This piece carries the antenna's stalk on the end cap of a 2000 m ocean float, and leads the antenna cable into the hull. Heights count from its seat on the cap.

- Below: a 7/16-20 port to SAE J1926-1 size 4, in a flat spot face 21 mm across. The face is sunk 1.2 mm at its centre and leans 6 degrees, so the cap's top beside it stands up to 2.5 mm above the seat.
- Inside: a bought cable feed-through that closes the hull. Its body is 7.95 mm across and 7.5 mm long, with its own O-ring, under a flange 14.8 mm across and 2 mm thick. The sea presses it inward at 202 bar.
- A 2.5 mm cable runs on into the hull.
- Above: a tube of 15 mm outside diameter, whose end rests on that flange, 12 mm above the seat. It must hold for life.
- It must be tightened with an ordinary spanner. A sensor head 58 mm across, taller than this piece, is already on the cap; its side stands 14 mm from this axis.
- Four years in sea water, and 720 pieces a year.

Everything here lies on one axis, so I turn it from hexagon bar, 19 mm across flats, in 316 stainless for the sea. The lower end is a standard O-ring stud, 11 mm long, with its 9.25 mm neck under the seat.

The feed-through is the real seal, so its 8 mm bore gets a chamfered mouth that leads the O-ring in. The flange lands on a floor 10 mm above the seat. While the glue above is tight, the sea pushes the closed 15 mm stalk down on it with 177 mm2 x 20.2 MPa = 3.6 kN; if the glue leaks, 50 mm2 x 20.2 MPa = 1.0 kN is left. The floor bears on a ring of 108 mm2, between 9 and 14.8 mm across, and takes the larger load at 33 MPa, in plain compression. A 5 mm hole takes the cable down through the stud.

Above the floor a 15.1 mm socket runs to 30 mm, and holds the stalk over 18 mm of glue. That joint carries the stalk and keeps the cable dry, but doesn't close the hull. The outside is 18 mm, inside the spot face. From 3 to 13 mm the bar keeps its six flats, 21.9 mm over the corners and 0.5 mm clear of the cap's top. An ordinary 19 mm spanner is about 8 mm thick, so these 10 mm give it room, and they take nothing from the socket's 1.45 mm wall.

Two flats 16 mm across, milled into the 18 mm round, would have to stay below the socket. Between 2.5 and 7.5 mm they would be 5 mm high, and a 16 mm spanner's jaws are about 7 mm thick. Nor could its head, some 34 mm wide, swing past the sensor head through the half turn from one grip to the next. Six flats need only a sixth of a turn, 30 degrees to each side of straight out from the sensor head. The 19 mm spanner's head is some 40 mm wide, and its jaws need to reach only 5.5 mm past this axis, to the ends of the flats. At the end of the swing their outer corner is then 31.8 mm from the sensor head's axis, 2.8 mm clear of its side. Pushed right home, the jaws could touch it, so the spanner is held back by those few millimetres.

The model, in build123d:

```python
"""Antenna base. The feed-through in its floor closes the hull; the glued joints above it only keep the antenna dry."""

from build123d import *

PORT_D = 11.11
STUD_NECK_D = 9.25
STUD_NECK_L = 2.3
STUD_L = 11
HEX_AF = 19  # the bar's own hexagon
ANTENNA_BASE_D = 18
ANTENNA_BASE_L = 30
STALK_SOCKET_D = 15.1
STALK_START = 12
FEED_D = 5
FEED_SEAL_D = 8
FEED_SEAL_END = 2
FEED_FLANGE_T = 2
ANTENNA_FLATS_Z = (3, 13)  # six spanner flats, clear of the cap's top


def half_section(*corners):
    """Half section of a round piece from corners (diameter, z); a third number rounds the corner, or chamfers it if negative."""
    with BuildSketch(Plane.XZ) as section:
        Polygon(*[(c[0] / 2, c[1]) for c in corners], align=None)
        for d, z, size in (c for c in corners if len(c) == 3):
            corner = section.vertices().sort_by_distance((d / 2, z, 0))[0]
            fillet(corner, size) if size > 0 else chamfer(corner, -size)
    return section.sketch


def gland(*shank):
    """Half section of an O-ring's neck; shank: the corners that follow."""
    return half_section((0, 0), (STUD_NECK_D, 0), (STUD_NECK_D, -STUD_NECK_L), (PORT_D, -STUD_NECK_L), *shank, (0, shank[-1][1]))


def stud():
    return gland((PORT_D, -STUD_L, -1))


floor = STALK_START - FEED_FLANGE_T
with BuildPart() as part:
    revolve(half_section((0, 0), (ANTENNA_BASE_D, 0), (ANTENNA_BASE_D, ANTENNA_BASE_L - 2), (ANTENNA_BASE_D - 1.6, ANTENNA_BASE_L), (STALK_SOCKET_D, ANTENNA_BASE_L), (STALK_SOCKET_D, floor),
                         (FEED_SEAL_D + 1, floor), (FEED_SEAL_D, floor - 1), (FEED_SEAL_D, FEED_SEAL_END), (0, FEED_SEAL_END)), Axis.Z)
    revolve(stud(), Axis.Z)
    Hole(FEED_D / 2)
    with BuildSketch(Plane.XY.offset(ANTENNA_FLATS_Z[0])):
        RegularPolygon(HEX_AF / 2, 6, major_radius=False)
        Circle(ANTENNA_BASE_D / 2 - 0.5, mode=Mode.SUBTRACT)  # ends within the round wall, so that bore and socket stay open
    extrude(amount=ANTENNA_FLATS_Z[1] - ANTENNA_FLATS_Z[0])

result = part.part
```
